- Housing for the controls in front of a standing driver's chest, worked by hand.
- It stands on a steel shelf, 110 × 116 mm, and is screwed on from below at four points, 92 mm apart fore and aft and 98 mm across. Cables come up through the shelf 44 mm right of its centre.
- It holds, all on top:
  - a stop button for a 22 mm hole, reaching 47 mm down from the panel's top face, with contacts 38 mm long;
  - a joystick with a 30 mm bezel, a body 40 × 40 × 30 mm, and four M3 screws on a 32 mm square;
  - two snap-in rocker switches for 19.2 × 12.9 mm openings;
  - a snap-in gauge, 13 × 30 mm.
- The joystick is for the right hand, and the stop button must be free to hit.
- Indoors, with sleeves and hands brushing past. 30 a year.

At 30 a year a mould doesn't pay, so the box is sintered in PA12 and painted. It is open below, with 2.5 mm walls, and has the shelf's length and width. Edges that a sleeve meets have 7 mm chamfers.

Height follows from the deepest control: the stop button needs 47 mm, and 69 mm leaves 22 mm under it for cables. The stop button sits on the left and the joystick on the right, 48 mm apart, so their bodies clear each other by 9 mm. The two switches lie nearest the driver, and the gauge lies beyond the stop button.

Four corner blocks, 14 mm each way, have 2.7 mm holes for tapping screws from below, so none of these shows. Left square, the blocks' outer corners would stand about 2 mm proud of the chamfered corners, as edges 14 mm high that can catch a sleeve or scrape a hand. So each of these four edges has a 3 mm chamfer, which brings it flush and still leaves 6 mm of plastic outside the screw's hole.

The model, in CadQuery:

```python
"""Console."""

import cadquery as cq

CLEAR = {2.5: 2.9, 3: 3.4, 4: 4.5, 5: 5.5, 6: 6.6, 8: 9}
CONSOLE_SIZE = (110, 116, 69)
CONSOLE_WALL = 2.5
CONSOLE_SCREWS = (92, 98)
STOP_BUTTON, JOYSTICK, POWER_SWITCH, ARM_SWITCH, GAUGE, GAUGE_SIZE = (-12, -24), (-12, 24), (28, -24), (28, 24), (-38, -24), (13, 30)  # on the console's top
JOYSTICK_HOLE, JOYSTICK_SCREWS = 30, 32
LOW = (True, True, False)

length, width, height = CONSOLE_SIZE


def block(inset):
    return (
        cq.Workplane("XY")
        .box(length - 2 * inset, width - 2 * inset, height - inset, centered=LOW)
        .edges("|Z or >Z")
        .chamfer(7 - 0.6 * inset)
    )


blocks = (
    cq.Workplane("XY")
    .rarray(*CONSOLE_SCREWS, 2, 2)
    .box(14, 14, 14, centered=LOW)
    .edges("|Z")
    .filter(lambda e: abs(e.Center().x) > CONSOLE_SCREWS[0] / 2 and abs(e.Center().y) > CONSOLE_SCREWS[1] / 2)
    .chamfer(3)  # the outer corners, flush with the console's
)
screw_holes = cq.Workplane("XY").rarray(*CONSOLE_SCREWS, 2, 2).circle(2.7 / 2).extrude(12)

console = block(0).cut(block(CONSOLE_WALL)).union(blocks).cut(screw_holes)
console = (
    console.copyWorkplane(cq.Workplane("XY", origin=(0, 0, height)))
    .pushPoints([STOP_BUTTON])
    .circle(22.3 / 2)  # for a 22 mm stop button
    .cutBlind(-2 * CONSOLE_WALL)
    .pushPoints([JOYSTICK])
    .circle(JOYSTICK_HOLE / 2)
    .cutBlind(-2 * CONSOLE_WALL)
    .pushPoints([POWER_SWITCH, ARM_SWITCH])
    .rect(19.2, 12.9)
    .cutBlind(-2 * CONSOLE_WALL)
    .pushPoints([GAUGE])
    .rect(GAUGE_SIZE[0] + 0.2, GAUGE_SIZE[1] + 0.2)
    .cutBlind(-2 * CONSOLE_WALL)
    .pushPoints([(JOYSTICK[0] + x * JOYSTICK_SCREWS / 2, JOYSTICK[1] + y * JOYSTICK_SCREWS / 2) for x in (-1, 1) for y in (-1, 1)])
    .circle(CLEAR[3] / 2)
    .cutBlind(-2 * CONSOLE_WALL)
)

result = console
```
